A rising steel clamp in each breaker terminal leaves a gap behind it as it closes, and a wire pushed in there would seem clamped but be loose. This piece rides on the clamp and blocks that gap. Make 4,000,000 a year.

Datum: the axis of a 2.2 mm hole in the clamp's side wall, which is 2 mm thick; y to the rear, z toward the wire entry, x from the middle.
- Clamp: outer sides at x ±6.5, rear face at y 6.75, z ±4.5. It moves 8 mm forward.
- Case: side wall at x -7.5, with guide rails beyond z ±3.5. Its rear wall is at y 8.05 but only up to z 3.1; above that there is free room behind. The pocket ends at z 4.7.
- Wire entry: 8 mm wide at its rear edge, which lies at y 4.75. It must be covered with the clamp fully forward.

It must be insulating and go on without tools.

The gap opens behind the clamp, so the cover has to trail behind it like a tail. I mould it in flame-retardant glass-filled polyamide, in one piece with its fastening.

A web 0.8 mm thick lies along the clamp's side, 6.4 mm high to pass between the guide rails. Its peg, 2.28 mm over its ribs and 1.8 mm long, presses into the 2.2 mm hole. Only 0.2 mm stays between web and case wall, so the peg can't work out again.

A plain round peg of that size is too tight to go on without tools. Squeezed by 0.08 mm, 3.5% of its diameter, it yields: at some 100 MPa over 12.4 mm² and a friction of 0.2 it takes about 250 N, where a thumb gives perhaps 100 N. So mine has a 2.1 mm core with three ribs along it, 0.2 mm wide and reaching out to 2.28 mm, and a 0.2 mm chamfer at its end. The ribs bear on only 1 mm². Even if they resist crushing with three times that pressure, 300 MPa, about 60 N press the peg in.

From the web a plate 1.1 mm thick crosses the clamp's back and keeps the piece from turning. At its entry side a blade reaches 6.2 mm past the clamp, above the case's low rear wall. With the clamp fully forward the blade's end stands at y 4.95, just past the entry's edge, and it reaches beyond the opening on both sides.

The mould parts at the web's inner face.

The model, in CadQuery:

```python
"""Shutter. Rides on the cage (the clamp) and closes the wire entry behind it; the side of the case keeps its peg in.

The program's x, y, z are the brief's y, z, x; the axis of the clamp's hole lies at program x = -18.25, y = 0.
"""

import cadquery as cq

DRAFT = 0.6
HALF = 8.9
WALL = 1.4
FLOOR = HALF - WALL
CAGE_T = 2
CAGE_W = 9
CAGE_HALF = 5.5
OPENING = 8
PLATE_Y = -22.1
PLATE_T = 1.2
PLATE_FRONT, PLATE_BACK = PLATE_Y - PLATE_T / 2, PLATE_Y + PLATE_T / 2
CAGE_FRONT, CAGE_BACK = PLATE_FRONT - CAGE_T / 2 - 0.3, PLATE_BACK + OPENING + CAGE_T / 2
CAGE_MIDDLE = (CAGE_FRONT + CAGE_BACK) / 2
SHUTTER_T, SHUTTER_PEG = 1.1, 2.2
PEG_CORE, PEG_RIB, PEG_LEAD = 2.1, 0.2, 0.2  # only the ribs are squeezed, so a thumb can press the peg in

back, flank, edge = CAGE_BACK + CAGE_T / 2, CAGE_HALF + CAGE_T / 2, CAGE_W / 2
base = cq.Workplane("XY", origin=(0, 0, -flank))

shutter = (
    base.moveTo(back + SHUTTER_T, -3.2)
    .lineTo(back + SHUTTER_T, 3.2)
    .lineTo(CAGE_MIDDLE - 2.5 + 2, 3.2)
    .tangentArcPoint((-2, -2), relative=True)
    .lineTo(CAGE_MIDDLE - 2.5, -3.2 + 2)
    .tangentArcPoint((2, -2), relative=True)
    .close()
    .extrude(0.2 - FLOOR + flank, taper=DRAFT)
)
wall = (
    base.moveTo(back, -edge)
    .rect(SHUTTER_T, 2 * edge, centered=False)
    .extrude(2 * flank, taper=DRAFT)
)
blade = (
    base.moveTo(back, edge - SHUTTER_T)
    .rect(OPENING - CAGE_T + 0.2, SHUTTER_T, centered=False)
    .extrude(4.5 + flank, taper=DRAFT)
)
core = base.moveTo(CAGE_MIDDLE, 0).circle(PEG_CORE / 2).extrude(CAGE_T)
ribs = (
    base.center(CAGE_MIDDLE, 0)
    .polarArray(PEG_CORE / 2, 90, 360, 3)
    .rect(1, PEG_RIB)
    .extrude(CAGE_T)
)
peg = (  # its outline trims core and ribs
    base.moveTo(CAGE_MIDDLE, 0)
    .circle(SHUTTER_PEG / 2 + 0.04)
    .extrude(CAGE_T - 0.2)
    .faces(">Z")
    .chamfer(PEG_LEAD)
    .intersect(core.union(ribs))
)

result = shutter.union(wall).union(blade).union(peg)
```
